We need the toothed pulley that drives or returns a positioning belt. The belt is HTD 3M, 12 mm wide, and must advance 75 mm a turn. Peak pull is 90 N, at up to 400 rpm, indoors and dry.

Measure from the face of the steel shaft's 18.5 mm collar, against which the pulley stops. From there the shaft has a 15.535 mm seat, 17 mm long. The belt's middle runs at 7 mm. A bought steel side flange, 1 mm thick with an 18.36 mm bore, must be carried with its inner face at 14 mm; the collar carries the other flange. The inner ring of a 15 mm bearing must stop at 17.5 mm. The whole set slides through a 28 mm bore. We use 500 a year.

75 mm a turn at 3 mm pitch is 25 teeth. I saw the pulley from extruded toothed bar in 6061-T6, so no teeth are cut at 500 a year; a lathe then turns the hub and bore.

The toothed part is 23.1 mm across and 14 mm wide, which leaves a 12 mm belt 2 mm of side room. An 18.5 mm hub continues for 3.5 mm. It takes the pressed flange, and its end face is the bearing's stop at 17.5 mm.

The bore is 15.5 mm, 0.035 mm under the seat, so the press fit carries the torque without a key: 90 N × 11.9 mm = 1.1 Nm. The fit stretches the bore by 0.035/15.5 = 0.23 %, at most about 156 MPa, below the alloy's yield of some 275 MPa. The wall is 2.6 mm under the grooves and 1.5 mm in the hub. A 0.4 mm chamfer at the collar end starts the pulley on its seat.

The part in CadQuery (millimetres):

```python
"""Pulley. The origin is the middle of the belt; the collar's face lies at z = -7, and the hub points to +Z."""

import math
import cadquery as cq

TEETH = 25
PULLEY_R, PULLEY_W, GROOVE_W, GROOVE_DEPTH, TOOTH_TIP_R = 11.55, 14, 1.9, 1.2, 0.15
PULLEY_HUB_D = 18.5
PULLEY_BORE = 15.5
BEARING_Z = 10.5
LEAD_IN = 0.4

grooves = (
    cq.Workplane("XY", origin=(0, 0, -PULLEY_W / 2))
    .polarArray(PULLEY_R - GROOVE_DEPTH + GROOVE_W, 0, 360, TEETH)
    .slot2D(2 * GROOVE_W, GROOVE_W)
    .extrude(PULLEY_W)
)
hub = cq.Workplane("XY").circle(PULLEY_HUB_D / 2).extrude(BEARING_Z)

pulley = (
    cq.Workplane("XY", origin=(0, 0, -PULLEY_W / 2))
    .circle(PULLEY_R)
    .extrude(PULLEY_W)
    .cut(grooves)
    .edges("|Z")
    .filter(lambda edge: math.hypot(edge.Center().x, edge.Center().y) > PULLEY_R - 0.01)
    .fillet(TOOTH_TIP_R)
    .union(hub)
    .faces("<Z")
    .workplane(origin=(0, 0, 0))
    .hole(PULLEY_BORE)
    .faces("<Z")
    .edges(cq.selectors.NearestToPointSelector((0, 0, -PULLEY_W / 2)))
    .chamfer(LEAD_IN)
)

result = pulley
```
